- Braces a sweeper's battery rack against swaying lengthwise.
- It stands on the machine's centre plane between two cross partitions of 2 mm steel, whose facing sides are 174 mm apart.
- Below is the shelf and 221 mm above it the rack's top, both steel.
- Batteries to left and right end 50 mm from the centre plane.
- The top carries 16 kg of electronics. A 3 g jolt along the machine makes that 470 N.
- The partitions have posts totalling 130 mm in width beside windows 164 mm high, and there are three partitions.
- 200 pieces a year.

First I ask whether the rack needs it. The partitions stand across the push and can only bend as thin posts. Three of them together have a stiffness of about 12 × 210,000 × 260 / 164³ = 149 N/mm, so 470 N would sway the top by some 3 mm at every jolt, and the welds would work.

A plate in line with the push stops this, because it is loaded in its own plane. I cut it by laser from 2 mm mild steel to fill the gap, 174 × 221 mm, and weld it to the shelf and the top.

A single window of 126 × 164 mm saves weight and leaves a frame 24 mm wide at the sides, 27 mm at the top and 30 mm at the foot. Such a frame works hardest at its corners, so the window's corners get a large 40 mm radius. The batteries stay 49 mm away on both sides.

CAD program (build123d, mm):

```python
"""Rack spine. x = 0 is the machine's centre plane and y = 0 lies midway between the two partitions.
z is the height above the floor: the plate stands on the shelf's top, at 636."""

import math
from build123d import *

SIDE = Plane.YZ
ADD = Mode.ADD
CUT = Mode.SUBTRACT


def outline(*corners, mode=ADD):
    """Adds a polygon to the open sketch. A third number rounds that corner."""
    points, marks = [Vector(c[0], c[1]) for c in corners], []
    for k, (corner, point) in enumerate(zip(corners, points)):
        if len(corner) < 3 or not corner[2]:
            marks.append([point])
            continue
        back, on = (points[k - 1] - point).normalized(), (points[(k + 1) % len(points)] - point).normalized()
        half = math.acos(back.dot(on)) / 2
        leg = corner[2] / math.tan(half)
        marks.append([point + back * leg, point + (back + on).normalized() * (corner[2] / math.sin(half) - corner[2]), point + on * leg])
    edges = []
    for here, after in zip(marks, marks[1:] + marks[:1]):
        if len(here) == 3:
            edges.append(Edge.make_three_point_arc(*here))
        if (after[0] - here[-1]).length > 1e-6:
            edges.append(Edge.make_line(here[-1], after[0]))
    face = Face(Wire(edges))
    add(face if face.normal_at().Z > 0 else -face, mode=mode)


def window(u0, u1, v0, v1, radius=0, mode=CUT):
    outline((u0, v0, radius), (u1, v0, radius), (u1, v1, radius), (u0, v1, radius), mode=mode)


BAY = 176
RACK_TOP = 860
SHELF_Z = 633
SHELF_TOP = SHELF_Z + 3

with BuildPart() as spine:
    with BuildSketch(SIDE):
        window(1 - BAY / 2, BAY / 2 - 1, SHELF_TOP, RACK_TOP - 3, mode=ADD)
        window(25 - BAY / 2, BAY / 2 - 25, SHELF_TOP + 30, RACK_TOP - 30, 40)
    extrude(amount=1, both=True)

result = spine.part
```
